A carriage runs on mast rails between ball bearings, and half of those bearings must be adjustable to take out play. I need the piece that carries one adjustable bearing.

It sits on a flat steel face and is held by an M6 screw through its middle, with a 12 mm washer on the far end. The bearing is a 6200: 10 mm bore, 30 mm outside, 9 mm wide. It must stand at least 5 mm off the face. Tube and weld tolerances mean that the bearing has to move up to 0.7 mm either way from its middle position, set with an ordinary spanner while the screw is slack. The bearing pushes sideways with up to 1,200 N. Expect damp and dust. Six per machine makes 1,800 a year.

Turning the piece on its screw is the simplest way to shift the bearing, so the screw hole is drilled 0.8 mm off centre. That gives the 0.7 mm asked for each way, with a little over.

The seat is 9.96 mm in diameter and 9 mm long, so the bearing slides on. At 1,200 N it presses on the seat with about 13 MPa. The hole is 6.2 mm, closer than a normal clearance hole, which leaves 1.1 mm of wall on the thin side.

A collar, 14 mm across and 6 mm high, holds the bearing off the face and touches only its inner ring. Two flats, 12 mm apart, take the spanner.

At 1,800 a year it is turned from free-cutting bar. The flats are milled next and locate the bush in the jig for the offset hole, so the offset always runs parallel to them. Zinc keeps off rust.

The model, in build123d:

```python
"""Eccentric bush."""

from collections import namedtuple
from build123d import *

Z = Vector(0, 0, 1)
CUT = Mode.SUBTRACT
Drilling = namedtuple("Drilling", "at along d depth tap tap_depth sink ream", defaults=(0, 0, 0, False))
GUIDE_W = 9
GUIDE_BORE = 10
COLLAR_D = 14
COLLAR_H = 6
COLLAR_FLATS = 12
BUSH_BORE = 6.2
ECCENTRIC = 0.8
SHAFT_PLAY = 0.04


def pad(sketch, plane, start, end, mode=Mode.ADD):
    """Extrudes a sketch from start to end along the plane's normal."""
    extrude(plane.offset(start) * sketch.sketch, amount=end - start, dir=plane.z_dir, mode=mode)


def slab(w, h, start, end, centres=((0, 0),), r=0, plane=Plane.XY, mode=Mode.ADD):
    with BuildSketch() as sketch:
        with Locations(*centres):
            RectangleRounded(w, h, r) if r else Rectangle(w, h)
    pad(sketch, plane, start, end, mode)


def turned(profile, mode=Mode.ADD):
    """Revolves (radius, z) corners about Z."""
    with BuildSketch(Plane.XZ) as sketch:
        Polygon(*profile, align=None)
    revolve(sketch.sketch, Axis.Z, mode=mode)


def drill(holes):
    """Drilled holes with their 118 degree points, threads and countersinks."""
    for h in holes:
        r, plane = h.d / 2, Plane(origin=h.at, z_dir=h.along)
        mouth = [(r, h.tap_depth), (h.tap / 2, h.tap_depth), (h.tap / 2, 0)] if h.tap else [(r, h.sink / 2 - r), (h.sink / 2, 0)] if h.sink else [(r, 0)]
        with BuildSketch(Plane(origin=h.at, x_dir=plane.x_dir, z_dir=-plane.y_dir)) as sketch:
            Polygon((0, 0), (0, h.depth + 0.6 * r), (r, h.depth), *mouth, align=None)
        revolve(sketch.sketch, Axis(h.at, h.along), mode=CUT)


BUSH_L = COLLAR_H + GUIDE_W
BUSH_R = (GUIDE_BORE - SHAFT_PLAY) / 2
BUSH_OUTLINE = [(BUSH_R - 0.3, BUSH_L), (BUSH_R, BUSH_L - 0.3), (BUSH_R, COLLAR_H), (COLLAR_D / 2, COLLAR_H), (COLLAR_D / 2, 0)]
OFFSET_BORE = Drilling(Vector(-ECCENTRIC, 0, 0), Z, BUSH_BORE, BUSH_L + 1)

with BuildPart() as part:
    turned([(0, BUSH_L), *BUSH_OUTLINE, (0, 0)])
    drill([OFFSET_BORE])
    slab(2 * COLLAR_D, COLLAR_FLATS, 0, BUSH_L, mode=Mode.INTERSECT)

result = part.part
```
